The gate closes a round-ended 222 x 32 mm wafer slit in one straight stroke. Measure from the slit's centre at shaft height, with shafts fully out.

A moulded FKM seal covers the forward-facing edges in 4 mm bands. The lower band (0.75 to 4.75 mm down) runs 22 mm ahead; the upper, equally far up, 22 mm behind. Ramps of 60 degrees meet the centre line 119.5 and 118 mm out; flat ends to 133 mm join the bands.

Two shafts, 16 mm thick and 125 mm apart, push with their tips, 29 mm behind centre, up to 845 N each. Their undersides are flat for 17 mm, 3.5 mm below the axis, with an M5 screw hole 7 mm from the tip.

One atmosphere pushes the shut gate down with 1,000 N. High vacuum, 150 °C bakes, no trapped gas. Changed inside the chamber. 400 a year.

The seal's two levels set the outline: a 4 mm web carries the lower band forward, and a 9.5 mm thick grip behind it carries the upper one. I mill it from 6061-T6 plate, cutting both seal edges from one zero so that their 44 mm spacing holds.

The grip alone would leave only 1.25 mm under the shafts' flats. A ledge 166 mm wide and 5 mm thick therefore hangs 3.75 mm below the grip. Each half carries 500 N x 36 mm = 18,000 Nmm at the screw hole. Evenly spread over 77.5 x 5² / 6 = 323 mm³ that would be 56 MPa, but a shaft's flat is only 14.4 mm wide. Spreading at 45 degrees from the ledge's rear edge, 8.5 mm behind the hole, the load works on about 14.4 + 2 x 8.5 - 5.5 = 25.9 mm, or 108 mm³. That makes some 167 MPa, against a proof stress of about 275 MPa cold and 210 MPa at 150 °C.

The tips push on the ends of two recesses, so the screws carry no closing thrust. At 24 mm wide with 3.5 mm corners, each end is flat for 17 mm, enough for a 16 mm tip. Open recesses and through holes trap no gas.

The model, in OpenSCAD:

```openscad
// Gate.

$fn = 96;

axes = [-62.5, 62.5];
reach = 100;
screw_at = 7;
screw_clear = 5.5;
lap_l = 17;
lap_z = -3.5;
gate_y = -129;
gate_w = 266;
gate_t = 9.5;
web_t = 4;
rise = 22;
ramp_angle = 60;
ramp_r = 7;
upper_ramp_x = 118;
lower_ramp_x = 119.5;
ear_depth = 14;
back_y = 34;
back_x = 115;
back_r = 6;
ledge_w = 166;
ledge_y = [20, 44.5];
ledge_t = 5;
recess_w = 24;
recess_r = 3.5;
tip_y = -reach - gate_y;
ramp_run = rise / tan(ramp_angle);
eps = 0.01;

function unit(v) = v / norm(v);

// The arc of radius r that rounds corner p between its neighbours a and b
function corner(a, p, b, r) =
    let (
        u = unit(a - p),
        v = unit(b - p),
        half = acos(u * v) / 2,
        centre = p + unit(u + v) * r / sin(half),
        start = p + u * r / tan(half) - centre,
        from = atan2(start.y, start.x),
        turn = sign(u.y * v.x - u.x * v.y) * (180 - 2 * half),
        steps = ceil($fn * abs(turn) / 360)
    )
    [for (i = [0 : steps])
        let (angle = from + turn * i / steps)
        centre + r * [cos(angle), sin(angle)]];

// A polygon of [x, y, corner radius] points
module rounded_polygon(points) {
    n = len(points);
    xy = [for (p = points) [p[0], p[1]]];
    polygon([
        for (i = [0 : n - 1])
            each points[i][2] == 0
                ? [xy[i]]
                : corner(xy[(i + n - 1) % n], xy[i], xy[(i + 1) % n], points[i][2])
    ]);
}

module rounded_rectangle(w, y0, y1, r) {
    rounded_polygon([[w / 2, y0, r], [w / 2, y1, r], [-w / 2, y1, r], [-w / 2, y0, r]]);
}

// The edge that carries the seal between the ears: 1 is the upper step, -1 the leading edge.
function seal_edge(level) =
    let (outer = level > 0 ? upper_ramp_x : lower_ramp_x)
    [[outer - ramp_run, level * rise, ramp_r], [outer, 0, ramp_r]];

module gate_outline(level) {
    half = concat(seal_edge(level), [
        [gate_w / 2, 0, 0],
        [gate_w / 2, ear_depth, back_r],
        [back_x, back_y, back_r],
        [ledge_w / 2, back_y, recess_r],
        [ledge_w / 2, ledge_y[1], recess_r]
    ]);
    rounded_polygon(concat(
        half,
        [for (i = [len(half) - 1 : -1 : 0]) [-half[i][0], half[i][1], half[i][2]]]
    ));
}

difference() {
    union() {
        for (layer = [[-1, web_t], [1, gate_t]])
            translate([0, 0, -gate_t / 2])
                linear_extrude(layer[1])
                    gate_outline(layer[0]);

        // The ledge lies under the shafts' flats, and their tips push on the ends of the recesses
        translate([0, 0, lap_z - ledge_t])
            linear_extrude(ledge_t)
                rounded_rectangle(ledge_w, ledge_y[0], ledge_y[1], recess_r);
    }

    translate([0, 0, lap_z])
        linear_extrude(gate_t) {
            translate([-gate_w / 2, back_y])
                square([gate_w, lap_l]);
            for (x = axes)
                translate([x, 0])
                    rounded_rectangle(recess_w, tip_y, tip_y + lap_l, recess_r);
        }

    for (x = axes)
        translate([x, tip_y + screw_at, lap_z - ledge_t - eps])
            cylinder(h = ledge_t + 2 * eps, d = screw_clear);
}
```
